A door lever of stainless steel turns through 45° on this bush, 600 of which are needed each year. The screw that holds the pivot must be done up tight while the lever stays free.

Starting from the face of the 6 mm latch plate, which has an M6 tapped hole on the axis, the stack is:
1. a nylon washer, 2.5 mm thick;
2. the lever, 14 mm wide, with a 12 mm reamed hole;
3. a wave washer, 13 mm bore and 22 mm outside, 1.8 mm high when free. Pressed to 1.2 mm it gives about 90 N, whose friction holds the raised lever up.

The bush must also keep this stack together. The worst load comes from a 150 N yank at the lever's end, 150 mm from the pivot, against a stop at 36 mm. The stop takes 625 N, and the pivot √(625² + 150²) = 643 N. Cleaning with isopropanol strips any lubricant, so it runs dry.

The screw clamps the bush, and the bush's length sets the lever's freedom. Its barrel is 2.5 + 14 + 1.2 = 17.7 mm long, so the wave washer always sits at 1.2 mm however tight the screw is. This is the length to hold closely: the spring gives about 90 / 0.6 = 150 N per millimetre, so 0.1 mm changes its load by 15 N.

The barrel is 11.92 mm in diameter, which leaves 0.08 mm of play in the lever. A 22 mm flange, 1.8 mm thick, backs the wave washer over its full width. The 6.4 mm bore passes an M6 screw.

In a yank, 643 N acts 9.5 mm from the plate. The barrel's section modulus is 152 mm³, so bending adds 643 × 9.5 / 152 = 40 MPa to the screw's clamping, which is modest for brass.

Stainless running dry on stainless tends to gall, hence brass. It is turned from bar in C360, which cuts freely, and nickel plated against tarnish.

The part in CadQuery (millimetres):

```python
"""Pivot bush."""

import cadquery as cq

LEVER_W = 14
WASHER_T = 2.5
WAVE_GAP = 1.2
PIVOT_D = 12
BUSH_FLANGE = 1.8
BUSH_L = WASHER_T + LEVER_W + WAVE_GAP
BUSH_STEPS = [(PIVOT_D - 0.08, BUSH_L), (22, BUSH_FLANGE)]
BUSH_BORE = 6.4


def stepped(start, *steps, bore=0):
    """Round body along z, from start, by (diameter, length)."""
    part = cq.Workplane("XY").workplane(offset=start)
    for diameter, length in steps:
        part = part.circle(diameter / 2).extrude(length).faces(">Z").workplane()
    if bore:
        part = part.hole(bore)
    return part


result = stepped(0, *BUSH_STEPS, bore=BUSH_BORE)
```
